- Carries up to 183 A at 12 V between a transformer and a circuit board in a power supply, and sheds heat from the transistors soldered near it. Five stand in a row and share about 22 W.
- Datum: the board's face; z away from it.
- Each bar has five plated holes, 3.6 mm across and 5.8 mm apart in a line along the air flow. The board is 1.6 mm thick.
- At three of the bars, a copper foil tab 1.5 mm thick lies flat against the side, from z = 10 to 36, and is soldered over 8 mm of its length.
- Room: 30 mm along the air, 71 mm above the board. The closest two bars are 7 mm apart between centres.
- Cool intake air blows across the row, along each bar.
- 150,000 a year, all to one pattern.

Current alone would need little metal; the heat decides the size. A flat copper plate on edge, in line with the air, is conductor and fin at once.

It is 26.5 mm long, 50 mm high and 2 mm thick. Five bars offer 5 x 2 x 26.5 x 50 = 13,250 mm², so 22 W at 60 W/m²K makes them about 28 K warmer than the air; that remains to be tested. The height also covers the whole foil tab and leaves 21 mm free above.

Current flowing down to the board crosses 53 mm² at 3.5 A/mm². The five legs, each 2.8 x 2 mm, run at 6.5 A/mm², but they are only 3.1 mm long and lose under 0.1 W. Across their corners they measure 3.4 mm, which just enters the holes.

The bars are blanked from strip, tumbled to take off the burr and tinned for soldering. The top corners and the leg ends are rounded to 1 mm.

The part in CadQuery (millimetres):

```python
"""Bus bar."""

import cadquery as cq

PCB = 1.6
BAR_SIZE = (26.5, 2, 50)
BAR_LEG = 2.8
BAR_PINS = [(5.8 * (k - 2), 0, 3.6) for k in range(5)]

long, thick, high = BAR_SIZE
bar = (
    cq.Workplane("XY")
    .box(long, thick, high, centered=(True, True, False))
    .pushPoints([(x, 0) for x, _, _ in BAR_PINS])
    .rect(BAR_LEG, thick)
    .extrude(-(PCB + 1.5))
    .edges("|Y and (>Z or <Z)")
    .fillet(1)
)

result = bar
```
